This piece closes the front of a clear benchtop cabinet that keeps wafers dry under nitrogen, and the door seals against it. Heights are from the cabinet's underside, widths from its middle.

- Fits between the floor's upper face at 6 mm and the roof's underside at 331 mm. Covers the front edges of the side walls, whose outer faces are at ±293 mm; upright strips on those faces also join its ends. All these neighbours are clear static-dissipative PVC, 6 mm thick except for the 12 mm strips; the joints are permanent and gas-tight.
- Shelves 556 mm wide and carriers 220 mm tall pass through it.
- The door's soft seal presses on it along a rectangle 567 wide and 283 high, centred at height 155, on a track about 4 mm wide.
- A display behind it is read at heights 314 to 325 mm, 250 to 279 mm right of the middle.
- Chamber pressure up to 3.4 kPa; wiped with diluted isopropanol.
- 400 a year.

The neighbours are dissipative PVC, so the same clear sheet lets solvent cement make the gas-tight joints and keeps the charge path unbroken. It is 6 mm thick, 586 x 325 mm, and cut on a CNC router, since a laser drives acid fumes out of PVC.

The opening is 558 x 258 mm, from height 26 to 284. That leaves a 556 mm shelf 1 mm on each side. The seal's centreline runs 4.5 mm outside the opening at the sides, so a 4 mm track keeps 2.5 mm of land inside it; above and below, the centreline is 12.5 mm clear.

The strip above the opening is 47 mm high and stays whole, so the display is read through it. As a cantilever from the roof joint it sees 0.0034 x 47² / 2 / 6 = 0.6 MPa at full pressure. The inside corners have a 12 mm radius, which any cutter up to 24 mm can follow and which gives a crack no sharp corner to start from.

CAD program (OpenSCAD, mm):

```openscad
// Front face, laid flat with its inner face at z = 0. y is the height from the cabinet's underside, x the distance from its middle.

$fn = 96;

WIDTH = 586;
HEIGHT = 337;
WALL = 6;
OPENING_W = 558;  // passes a 556 shelf
OPENING_H = 258;
OPENING_R = 12;
DOOR_Z = 155;

eps = 0.01;

module back() {
    translate([-WIDTH / 2, WALL, 0])
        cube([WIDTH, HEIGHT - 2 * WALL, WALL]);
}

module opening() {
    translate([0, DOOR_Z, -eps])
        linear_extrude(WALL + 2 * eps)
            offset(r = OPENING_R)
                square([OPENING_W - 2 * OPENING_R, OPENING_H - 2 * OPENING_R], center = true);
}

difference() {
    back();
    opening();
}
```
